- A level plate along each side of a loader's engine bay. It closes the rear bumper box and carries service units.
- Datum: where the tail plate's front face meets the line of the frame rail's outer face; u forward, v outward.
- Edges to meet: rail at v 0; tail plate at u 0, out to v 360; slanted bumper from there to u 830, v 745; bumper side at v 745; wheel arch at u 2,725.
- A fuel tank lies below, from u 1,940 forward. Its 220 mm flange boss is welded in at u 2,190, v 200.
- M12 bolts, left side: batteries (48 kg each) at u 830 and 1,390, v 180 and 450; fire tank at u 1,740, v 235 and 485; boom prop at u 1,090 and 1,590, v 660.
- Right side: fire tank at u 1,290, v 285 and 535; grease pump at u 1,455 and 1,785, v 380.
- Bolts reach 12 to 16 mm in. People stand on it.
- 120 a year, half for each side.

Left and right carry different units, but their bolt places don't clash. I put all twelve M12 holes in one flat plate and turn it over for the other side, so 120 equal pieces come off the laser from one drawing.

The plate is 25.4 mm S355. The units bolt straight into it without nuts, which would be hard to reach inside the bumper box, and 12 mm of thread is a full bolt diameter. The same thickness carries the batteries and a man's weight and stands up to knocks.

Every bolt hole goes right through. That is safe because the foremost lies at u 1,785, 155 mm behind the fuel tank. Only the flange boss opens into the fuel; its hole is 222 mm, so the 220 mm boss drops in and is welded tight. The outline follows the five neighbours with straight edges for their welds.

The model, in OpenSCAD:

```openscad
// Ledge, the right one, with its underside at z 0. x runs forward and y to the left from the machine's origin;
// the brief's datum lies at x -5590, y -540.1, so u = x + 5590 and v = -540.1 - y.

$fn = 192;
eps = 1;

FORE = [1, 0];
LEFT = [0, 1];

T10 = 9.53;
T25 = 25.4;
T38 = 38.1;
// a boss or tube in its flame-cut hole: the play across, and the gap on the side where it lies
WELD_PLAY = 2;
WELD_TOUCH = 0.15;
RAIL_IN = 502;
RAIL_OUT = RAIL_IN + T38;
BODY = 1285;
TAIL = -5590;
QUARTER = -4760;
TAIL_HALF = 900;
REAR_ARCH_X = -2855;
TANK_END = REAR_ARCH_X - T10;
FUEL_WAY = [-3400, -740];
PORT_D = 220;
PROP_AT = [-4600, 1200];
PROP_L = 700;
PROP_HOLES = [100, PROP_L - 100];

// half the distance between the bolts, their direction, and the places on the ledges
UNITS = [
    [125, LEFT, [[-4300, -950], [-3850, 900]]],  // Fire tank
    [165, FORE, [[-3970, -920]]],                // Grease pump
    [280, FORE, [[-4480, 720], [-4480, 990]]],   // Battery
];

TAP_D = 12;
thickness = T25;
shape = [
    [TANK_END, -RAIL_OUT],
    [TAIL, -RAIL_OUT],
    [TAIL, -TAIL_HALF],
    [QUARTER, -BODY],
    [TANK_END, -BODY],
];

// a plate that serves both sides has the holes of both
unit_taps = [
    for (unit = UNITS, at = unit[2], s = [-1, 1])
        let (p = at + s * unit[0] * unit[1])
            [p[0], -abs(p[1])]
];
prop_bolts = [for (u = PROP_HOLES) [PROP_AT[0] + u, -PROP_AT[1]]];

module hole(diameter, at) {
    translate([at[0], at[1], -eps])
        cylinder(d = diameter, h = thickness + 2 * eps);
}

// Hole for a boss or tube that is welded in; it lies against the side of its hole toward -y.
module seat_for(diameter, at) {
    hole(diameter + WELD_PLAY, at + [0, WELD_PLAY / 2 - WELD_TOUCH]);
}

difference() {
    linear_extrude(thickness)
        polygon(shape);

    for (at = unit_taps)
        hole(TAP_D, at);
    for (at = prop_bolts)
        hole(TAP_D, at);
    seat_for(PORT_D, FUEL_WAY);
}
```
